This half of a wheel gearbox carries the motor and one end of both lay shafts. 800 a year; wet, outdoors, oil inside.

Heights are from the wheel's axis, depths from the joint face.
- Lay shafts at 101.25 and 168.75 mm. Bearings 52 × 15 and 40 × 12 mm, seated to depths of 46 and 43 mm; up to 14 and 8 kN.
- Motor at 219.4 mm, on the back, 52.75 mm deep: spigot 110 × 5.7 mm, four M8 on a 145 mm circle, 24 mm pinion.
- Wheel gear: 82.5 mm radius.
- Joint (x, height): M6 screws at (±45, −92), (±102, −4), (±89, 112), (±76, 228), (0, 296); 6 mm dowels at (±84, 160).
- M12 × 1.5 oil plugs on the back at (0, −72) and (63, 146).

Eight hundred a year is too few to pay for a die, and milling from solid wastes most of the block. I cast it in sand in A356 and machine only the seats, faces and holes.

The outline tapers from a 98 mm radius round the wheel gear to 72 mm round the motor. With a 7 mm wall, that leaves 8.5 mm round the gear at the joint. The floor is 8 mm and rises to 22 mm pads under the bearings and motor. Walls are drafted to leave the sand.

Seat pressure is modest: 14,000 / (52 × 15) = 18 MPa. Both bearing seats are bored from the joint face, with the dowel holes, so the gear centres hold; the motor seat follows from the back.

The motor's seat overlaps the upper bearing in plan. Only 3 mm of metal stays between them, so both depths need watching. Lobes round the edge carry screws and dowels, with small ribs between them for cooling.

The model, in build123d:

```python
"""Inner case."""

import math
from collections import namedtuple
from build123d import *

Drilling = namedtuple("Drilling", "at along d depth thread pitch reamed", defaults=(0, 0, False))  # thread: tapped depth
X = Vector(1, 0, 0)
Z = Vector(0, 0, 1)
UP = (Align.CENTER, Align.CENTER, Align.MIN)
SIDES = (-1, 1)
PITCH = {3: 0.5, 4: 0.7, 5: 0.8, 6: 1, 8: 1.25, 10: 1.5, 12: 1.75, 20: 2.5}


def ring(radius, count, first=0):
    return [(radius * math.cos(math.radians(first + 360 * k / count)), radius * math.sin(math.radians(first + 360 * k / count))) for k in range(count)]


def corners(x, y):
    return [(i * x, j * y) for i in SIDES for j in SIDES]


MOUNT_BOLTS = corners(100, 45)
STAGES = ((2.5, 64, 17), (1.5, 71, 19), (1.25, 64, 17))  # module, wheel and pinion teeth, from the output back: 52.96 to 1
SLOW_Y, FAST_Y, MOTOR_Y = [sum(m * (a + b) / 2 for m, a, b in STAGES[:k]) for k in (1, 2, 3)]
CASE_H, CASE_FLOOR, CASE_PAD, CASE_DRAFT, LEAD_IN = 52.75, 8, 22, 1.1, 1
CASE_R, CASE_TOP_R, CASE_WALL = 98, 72, 7
CASE_SCREWS = [(s * x, y) for s in SIDES for x, y in ((45, -92), (102, -4), (89, 112), (76, 228))] + [(0, 296)]
CASE_DOWELS = [(-84, 160), (84, 160)]
HOUSING_SCREWS, CASE_RIB_ANGLES = ring(67, 6), (25, 68, 112, 155)
MOTOR_SPIGOT = 110
MOTOR_HOLES = ring(72.5, 4, 45)
MOTOR_SCREWS = [(x, MOTOR_Y + y) for x, y in MOTOR_HOLES]
OIL_PORTS = ((0, -72), (63, 146))  # drain and level plug; the fast gear dips 13 mm into 2.4 litres of oil, which are left out of the mass
BREATHER_PORT = (0, 265)


def drill(holes):
    """Cuts drilled, reamed and tapped holes in the part being built."""
    cutters = []
    for h in holes:
        plane = Plane(Vector(h.at), z_dir=Vector(h.along))
        core = (round(h.d - (h.pitch or PITCH[h.d]) + 0.01, 1) if h.thread else h.d) / 2
        line = [(0, 0), (h.d / 2, 0), *([(h.d / 2, h.thread), (core, h.thread)] if h.thread else []), (core, h.depth), (0, h.depth + 0.6 * core)]
        cutters.append(plane.location * Solid.revolve(Face(Wire.make_polygon([(r, 0, z) for r, z in line])), 360, Axis.Z))
    if cutters:
        add(cutters, mode=Mode.SUBTRACT)


def case_plan(inset=0, lobes=()):
    low, high = CASE_R - inset, CASE_TOP_R - inset
    sin = (low - high) / MOTOR_Y
    (x0, y0), (x1, y1) = [(r * math.sqrt(1 - sin * sin), y + r * sin) for r, y in ((low, 0), (high, MOTOR_Y))]
    with BuildSketch() as plan:
        with BuildLine():
            ThreePointArc((-x0, y0), (0, -low), (x0, y0))
            Line((x0, y0), (x1, y1))
            ThreePointArc((x1, y1), (0, MOTOR_Y + high), (-x1, y1))
            Line((-x1, y1), (-x0, y0))
        make_face()
        for x, y, r in lobes:
            with Locations((x, y)):
                Circle(r)
        if lobes:
            fillet([v for v in plan.vertices() if any(abs(math.hypot(v.X - x, v.Y - y) - r) < 0.001 < x + r - v.X for x, y, r in lobes)], 5)
    return plan.sketch.face()


JOINT_LOBES = ([(x, y, 9) for x, y in CASE_SCREWS + CASE_DOWELS] + [(x, y, 10) for x, y in MOTOR_SCREWS]
               + [(x, MOTOR_Y + y, 4.5) for a in CASE_RIB_ANGLES for x, y in ring(CASE_TOP_R + 1, 1, a)])  # bosses, and the cooling ribs between them
LAY_BORES = [(SLOW_Y, 52, CASE_PAD, 6.8, True), (SLOW_Y, 44, 6.8, 5.5, False), (FAST_Y, 40, CASE_PAD, 9.8, True), (FAST_Y, 33, 9.8, 9, False)]
CASES = {  # lobes; pads as (y, radius, height); bores as (y, diameter, z of the mouth, z of the far end, whether it is a seat); drilled holes
    "Outer case": (JOINT_LOBES + [(x, y, 15) for x, y in MOUNT_BOLTS], [(0, 78, CASE_PAD), (SLOW_Y, 42, CASE_PAD), (FAST_Y, 31, CASE_PAD)],
                   [(0, 100, 0, CASE_PAD, True), *LAY_BORES],
                   [Drilling((x, y, 0), Z, 12, 29, 23) for x, y in MOUNT_BOLTS] + [Drilling((x, y, 0), Z, 8, 17, 13) for x, y in HOUSING_SCREWS]
                   + [Drilling((x, y, CASE_H), -Z, 6, 18, 14) for x, y in CASE_SCREWS] + [Drilling((x, y, CASE_H), -Z, 6, 11, reamed=True) for x, y in CASE_DOWELS]
                   + [Drilling((*BREATHER_PORT, 0), Z, 12, 16, 12, 1.5)]),
    "Inner case": (JOINT_LOBES, [(MOTOR_Y, 88, CASE_PAD), (SLOW_Y, 38, CASE_PAD)],
                   [(MOTOR_Y, MOTOR_SPIGOT, 0, 6, True), (MOTOR_Y, 40, 6, CASE_PAD + 1, False), *LAY_BORES],
                   [Drilling((x, y, CASE_H), -Z, 6.6, CASE_H + 1) for x, y in CASE_SCREWS] + [Drilling((x, y, 0), Z, 8, 17.5, 15.5) for x, y in MOTOR_SCREWS]
                   + [Drilling((x, y, 0), Z, 12, 16, 12, 1.5) for x, y in OIL_PORTS] + [Drilling((x, y, CASE_H), -Z, 6.03, 11, reamed=True) for x, y in CASE_DOWELS]),
}


def case_casting(name, stock=0):
    """A gear case half as cast, back on z = 0, with stock on its back and joint faces."""
    lobes, pads, _, _ = CASES[name]
    rim, hollow, joint = case_plan(lobes=lobes), case_plan(CASE_WALL), Pos(0, 0, CASE_H) * Rot(0, 180, 0)
    slope = math.tan(math.radians(CASE_DRAFT))
    with BuildPart() as room:
        add(joint * extrude(hollow, CASE_H - CASE_FLOOR, taper=1.5 * CASE_DRAFT, mode=Mode.PRIVATE))
        fillet(room.edges().group_by(Axis.Z)[0], 3)
        for y, r, h in pads:
            with Locations((0, y, 0)):
                Cone(r + 3 * slope * h, r, h, align=UP, mode=Mode.SUBTRACT)
    with BuildPart() as casting:
        extrude(joint * rim, CASE_H + stock)
        draft([f for f in casting.faces() if abs(f.normal_at().Z) < 0.1], Plane.XY.offset(CASE_H), CASE_DRAFT)
        add(room.part, mode=Mode.SUBTRACT)
        if stock:
            extrude(joint * (rim - hollow), stock, dir=Z)
    return casting.part


name = "Inner case"

_, _, bores, holes = CASES[name]
with BuildPart() as half:
    add(case_casting(name))
    for y, d, mouth, end, seat in bores:
        with Locations(Plane((0, y, mouth), x_dir=X, z_dir=(0, 0, end - mouth))):
            Cylinder(d / 2, abs(end - mouth), align=UP, mode=Mode.SUBTRACT)
            if seat:
                Cone(d / 2 + LEAD_IN, d / 2, LEAD_IN, align=UP, mode=Mode.SUBTRACT)
    drill(holes)

result = half.part
```
